The door body of a laboratory vacuum oven, hung from one side and so kept light, closes a chamber mouth 305 mm square with a rim 3.4 mm wide, against 9.4 kN of atmosphere and 4 kN of clamp force, with shelves at up to 200 °C. From its centre and inner face, it takes two lugs with M8 studs 138 mm above and below, seated at 47 mm (2 kN each); a pane 226 x 226 x 12 mm between 3 mm seals that work at 2.5 mm; and a retainer with M4 clearance holes at (±124, ±65) and (±65, ±124) mm. A gasket 15 mm wide and 8 mm thick follows the rim's middle line and must pull out by hand, 180 x 180 mm must stay open to view, the body must fit a cover 338 mm square inside, and 400 are needed a year.

At 400 a year a die-casting tool won't pay, so the body is sand cast in aluminium A356 and milled where it seals. It is 30 mm thick at the edge. A dish 16 mm deep in the inner face leaves 9 mm at the window's ledge and 14 mm around it, and removes (276² - 200²) x 16 mm³, about 1.5 kg. The opening is 200 mm square, and its 18 mm ledge faces outward, so the atmosphere presses the pane onto its seal. Eight posts end at 25 + 2.5 + 12 + 2.5 = 42 mm and stop the retainer, so its screws can't crush the glass. The gasket groove is 5 mm deep, 14 mm wide at the mouth and 15.4 mm at the floor: it grips the gasket and leaves 3 mm standing out. All threads are blind, so none leaks. Four plain holes for the milling fixture lie outside the gasket. Bending under vacuum needs a proof test.

The part in build123d (millimetres):

```python
"""Door."""

from build123d import *

M4_CLEAR = 4.5
BORE = 305
WALL = 3.42
WINDOW = 200
WINDOW_R = 6
CASTING_W = 334
DISH, DISH_H, PARTING, SEAT_H, BOSS_H, DRAFT, STOCK = 280, 16, 30, 25, 47, 2, 3
GLASS_T = 12
SEAT = 236
SEAT_R = 12
SEAL_FITTED = 2.5
POST_H = SEAT_H + GLASS_T + 2 * SEAL_FITTED
POST_R, POST_OFF = 124, 65
POSTS = [p for s in (-1, 1) for p in [(s * POST_R, s * k * POST_OFF) for k in (-1, 1)] + [(s * k * POST_OFF, s * POST_R) for k in (1, -1)]]
POST_D, BOSS_D, POST_THREAD, BOSS_THREAD = 14, 28, 10, 14
GROOVE_W = 14
GROOVE_H = 5
GROOVE_R = 10
DOVETAIL = 8
FIXTURE_HOLES = [(x, y) for x in (-160, 160) for y in (-160, 160)]  # outside the gasket; they hold the casting on the mill
YOKE_T = 9.525
YOKE_HALF = 157
THRUST_GAP = 1.5  # between each lug and the arm of the yoke that carries the door: a washer fills it at the lower lug, at the upper it is play
LUG_T = 15.875
LUG_Z = YOKE_HALF - YOKE_T - THRUST_GAP - LUG_T / 2
LUGS = [(0, -LUG_Z), (0, LUG_Z)]
CUT = Mode.SUBTRACT


def square_ring(middle, width, r):
    """A square band with round corners, about its middle line."""
    with BuildSketch() as ring:
        RectangleRounded(middle + width, middle + width, r + width / 2)
        RectangleRounded(middle - width, middle - width, r - width / 2, mode=CUT)
    return ring.sketch


def tapped_hole(d, pitch, depth):
    """A blind thread below z = 0, drilled three pitches deeper."""
    core, floor = round(d - pitch, 1) / 2, depth + 3 * pitch
    with BuildPart() as hole:
        with BuildSketch(Plane.XZ):
            Polygon((0, 0), (0, -floor - 0.6 * core), (core, -floor), (core, -depth), (d / 2, -depth), (d / 2, 0), align=None)
        revolve()
    return hole.part


def door_casting(stock):
    """The sand casting, with stock on the rim and the bosses, and its window cast small."""
    with BuildPart() as casting:
        with BuildSketch(Plane.XY.offset(PARTING)):
            RectangleRounded(CASTING_W, CASTING_W, 8)
        extrude(amount=-PARTING - stock, taper=DRAFT)
        with BuildSketch(Plane.XY.offset(-STOCK)):
            RectangleRounded(DISH, DISH, 14)
        extrude(amount=DISH_H + STOCK, taper=5 * DRAFT, mode=CUT)
        fillet(casting.edges().filter_by_position(Axis.Z, DISH_H - 0.1, DISH_H + 0.1), 5)
        for places, d, top in ((POSTS, POST_D, POST_H), (LUGS, BOSS_D, BOSS_H)):
            with BuildSketch(Plane.XY.offset(PARTING)), Locations(places):
                Circle(d / 2)
            extrude(amount=top + stock - PARTING, taper=DRAFT)
        outer = casting.faces().filter_by(Plane.XY).sort_by(SortBy.AREA)[-1]
        fillet([edge for root in outer.inner_wires() for edge in root.edges()], 3)
        with BuildSketch(Plane.XY.offset(DISH_H)):
            RectangleRounded(WINDOW - STOCK, WINDOW - STOCK, WINDOW_R)
        extrude(amount=PARTING - DISH_H, taper=DRAFT, mode=CUT)
    return casting.part


with BuildPart() as door:
    add(door_casting(0))
    with BuildSketch():
        RectangleRounded(WINDOW, WINDOW, WINDOW_R)
    extrude(amount=SEAT_H, mode=CUT)
    with BuildSketch(Plane.XY.offset(SEAT_H)):
        RectangleRounded(SEAT, SEAT, SEAT_R)
    extrude(amount=POST_H - SEAT_H, mode=CUT)
    extrude(square_ring(BORE + WALL, GROOVE_W, GROOVE_R), GROOVE_H, taper=-DOVETAIL, mode=CUT)
    with Locations([(x, y, POST_H) for x, y in POSTS]):
        add(tapped_hole(4, 0.7, POST_THREAD), mode=CUT)
    with Locations([(x, y, BOSS_H) for x, y in LUGS]):
        add(tapped_hole(8, 1.25, BOSS_THREAD), mode=CUT)
    with Locations(FIXTURE_HOLES):
        Hole(M4_CLEAR / 2)

result = door.part
```
